Every small wheel in the tracks needs a cover over its outer bearing. It keeps grit off the bearing's clip, and backs the bearing up if its press fit ever slips in a skid turn; allow 2 kN outward for that.

Measure from the hub's outer face, a flat 74 mm across with four M4 threads on a 46 mm circle. The bearing's outer ring is 35 mm across and lies 0.5 mm below the face. The fixed axle, 15 mm thick with a 19 mm clip, stands 2.5 mm above it and must not touch. The track's edge is 10 mm out from the face, and screw heads of 2.2 mm have to stay inside it. The bearing has its own seals. With rollers included we use 1,680 a year.

A cover that turns over a standing axle needs a hollow, so this is a disc of 60 mm with a pocket 29 mm across and 3.2 mm deep. The axle's end clears it by 0.7 mm, and 1.8 mm of roof remains.

The pocket is 6 mm smaller than the bearing. Its rim therefore overlaps the outer ring by 3 mm all round, and catches it after 0.5 mm of slip. At 2 kN the four M4 screws see 2,000 / (4 × 8.8) = 57 MPa. The rim, 5 mm thick there, bends with about 33 MPa.

With screw heads the cap stands 7.2 mm out, inside the track's edge.

At this number the part should be quick: turned from aluminium bar, four 4.5 mm holes drilled, then anodised. The outer edge has a 1 mm chamfer.

The part in build123d (millimetres):

```python
"""Road wheel cap."""

from math import cos, radians, sin
from build123d import *

CLEAR = {3: 3.4, 4: 4.5, 5: 5.5, 6: 6.6, 8: 9, 10: 11, 12: 13.5}
WHEEL_CAP_D = 60
WHEEL_PCD = 46
WHEEL_CAP_T = 5
B6202 = (15, 35, 11, 21.4)
ADD, CUT = Mode.ADD, Mode.SUBTRACT
MIDDLE = ((0, 0),)


def polar(r, angle, about=(0, 0)):
    return about[0] + r * cos(radians(angle)), about[1] + r * sin(radians(angle))


def ring(pcd, count, start=45, about=(0, 0)):
    return [polar(pcd / 2, start + 360 * k / count, about) for k in range(count)]


def pad(sketch, z0, z1, on=Plane.XY, mode=ADD):
    extrude(on.offset(z0) * sketch, z1 - z0, dir=on.z_dir, mode=mode)


def rod(d, z0, z1, spots=MIDDLE, on=Plane.XY, mode=ADD):
    with BuildSketch() as circles:
        with Locations(*spots):
            Circle(d / 2)
    pad(circles.sketch, z0, z1, on, mode)


def holes(d, z0, z1, spots=MIDDLE, on=Plane.XY):
    rod(d, z0, z1, spots, on, CUT)


def rounded(corners):
    """A sketch through corners (x, y) or (x, y, radius)."""
    with BuildSketch() as outline:
        Polygon(*[c[:2] for c in corners], align=None)
        for x, y, r in (c for c in corners if len(c) == 3):
            fillet(outline.vertices().sort_by_distance((x, y, 0))[0], r)
    return outline.sketch


def spun(corners, on=Plane.XY, mode=ADD):
    """Revolves a half section given as (diameter, z) or (diameter, z, chamfer)."""
    at = [Vector(c[0] / 2, c[1]) for c in corners]
    points = []
    for k, c in enumerate(corners):
        near = (at[k - 1], at[(k + 1) % len(at)])
        points += [at[k] + (n - at[k]).normalized() * c[2] for n in near] if len(c) == 3 else [at[k]]
    section = Plane(on.origin, x_dir=on.x_dir, z_dir=-on.y_dir) * rounded([(p.X, p.Y) for p in points])
    revolve(section, Axis(on.origin, on.z_dir), mode=mode)


d = WHEEL_CAP_D
t = WHEEL_CAP_T
room = B6202[1] - 6
pcd = WHEEL_PCD
screw = 4

with BuildPart() as cap:
    spun([(0, t - 1.8), (room, t - 1.8), (room, 0, 0.3), (d, 0), (d, t, 1), (0, t)])
    holes(CLEAR[screw], 0, t, ring(pcd, 4))

result = cap.part
```
